When a wafer cassette is set on a load port, small spring-loaded switches feel for it from below. This part is what they press on.

- It hangs under the cassette's base plate, whose outer face is 26 mm above the port's datum.
- The working face must end up between 0 and 2 mm above the datum.
- The plate has two countersunk holes for vented M4 × 10 screws, 30 mm apart. The plate is 5 mm thick.
- The switch meets the part on the line between the holes, within 5 mm of its midpoint.
- The switch's force is a few newtons.
- It goes through 550 °C bakes and an ultrasonic wash with the cassette.
- 200 a year.

Height is the only size that really matters here. At 24.5 mm the face sits 1.5 mm above the datum, inside the 2 mm allowed and without touching the port.

A plain 303 bar, milled to 68 × 10 mm, gives a flat face that reaches well past the switch along that line. Corners are rounded to 3 mm and the working edge is chamfered by 0.5 mm, so nothing sharp is left for gloves or wafer bags.

Both M4 threads are blind, 6.5 mm deep for the 5 mm of screw that comes through the plate, so the switch side stays unbroken.

The part in CadQuery (millimetres):

```python
"""Sensing pad, drawn upside down: z = 0 lies against the base plate, and z points down to the port."""

import cadquery as cq

EDGE = 0.5
THREADS = {3: (0.5, 2.5, 3.4, 6.72), 4: (0.7, 3.3, 4.5, 8.96), 5: (0.8, 4.2, 5.5, 11.2)}
TAP_DEPTH, DRILL_DEPTH = 6.5, 8.5
PAD_H = 24.5
PAD_L = 68
PAD_R = 3
PAD_W, PAD_SCREW = 10, 15


def both(x, y):
    return [(x, y), (-x, y)]


PAD_SCREWS = both(PAD_SCREW, 0)


def blind_hole(d, drill, points, depth=TAP_DEPTH, beyond=DRILL_DEPTH - TAP_DEPTH):
    """The room of tapped or reamed blind holes going up from z = 0."""
    return (
        cq.Workplane("XY")
        .pushPoints(points)
        .circle(d / 2)
        .extrude(depth)
        .pushPoints(points)
        .circle(drill / 2)
        .extrude(depth + beyond)
    )


pad = (
    cq.Workplane("XY")
    .rect(PAD_L, PAD_W)
    .extrude(PAD_H)
    .edges("|Z")
    .fillet(PAD_R)
    .faces(">Z")
    .edges()
    .chamfer(EDGE)
    .cut(blind_hole(4, THREADS[4][1], PAD_SCREWS))
)

result = pad
```
